- Task: hold a gear motor beside a hollow, belt-driven hub, and keep the hub's bearing in its housing. Millimetres from the hub's axis and the housing's end face.
- Housing: end face 70 across; M4 threads 38 above and below the axis.
- Bearing: outer ring 62 outside, 43.7 inside, flush with the face and pressed outward with 120 N. The inner ring turns, as does a pulley boss 41.4 across.
- Motor: on the housing's side, 36 across, 380 g, front level with the end face. Its axis lies 72.2 behind and 38.4 below the hub's. It has a centring boss 16 across, 2 high, and two M3 threads 28 apart, square to the line between the axes.
- Belt tension: the motor moves 1.5 either way along that line.
- Motor pulley: starts 7.5 from the face, radius 9.5 at the belt, 0.25 Nm. M3 heads with washers are 3 high.
- Inside a closed head; 3,000 a year.

Motor and housing meet the same plane, so one flat plate joins them and keeps the two shafts parallel. It is laser-cut from 3 mm DC01, which needs no tool at 3,000 a year, and zinc-plated.

- The 54 mm hole overlaps the bearing's outer ring by 4 mm all round and holds it against the 120 N. It stays clear of the inner ring and leaves 6.3 mm round the pulley's boss.
- The motor sits in three parallel slots, 17 mm wide for its boss and 3.4 mm for its screws. Each allows 3 mm of travel along the line of the axes, which tensions the belt. Driving adds a belt pull of 0.25 Nm / 9.5 mm = 26 N.
- At 3 mm the plate takes in the motor's 2 mm boss. With 3 mm of screw head on top, 1.5 mm remains to the motor pulley.
- The arm to the motor is 38 mm wide, and rounded ears carry the two M4 holes.

The part in OpenSCAD (millimetres):

```openscad
// Motor plate.

$fn = 96;

SIDES = [-1, 1];
PLATE = 3;
CARRIER_R = 35;
BEARING_D = 62;
PLATE_SCREW_R = 38;
CENTRES = 81.8;
MOTOR_ANGLE = 28;
MOTOR_D = 36;
MOTOR_PCD = 28;

// Slot along x, centred, with its length between the end centres.
module slot(centres, width) {
    hull()
        for (s = SIDES)
            translate([s * centres / 2, 0])
                circle(d = width);
}

// Holds the hub's bearing in; the motor slides in its slots to tension the belt.
// Drawn with x pointing down and y to the rear.
module motor_plate_blank() {
    difference() {
        union() {
            circle(CARRIER_R + 1);
            slot(2 * PLATE_SCREW_R, 13);
            rotate(-MOTOR_ANGLE)
                translate([0, CENTRES / 2])
                    rotate(90)
                        slot(CENTRES, MOTOR_D + 2);
        }
        circle(BEARING_D / 2 - 4);
        for (s = SIDES)
            translate([s * PLATE_SCREW_R, 0])
                circle(2.25);
        rotate(-MOTOR_ANGLE)
            translate([0, CENTRES]) {
                rotate(90)
                    slot(3, 17);
                for (s = SIDES)
                    translate([s * MOTOR_PCD / 2, 0])
                        rotate(90)
                            slot(3, 3.4);
            }
    }
}

linear_extrude(PLATE)
    motor_plate_blank();
```
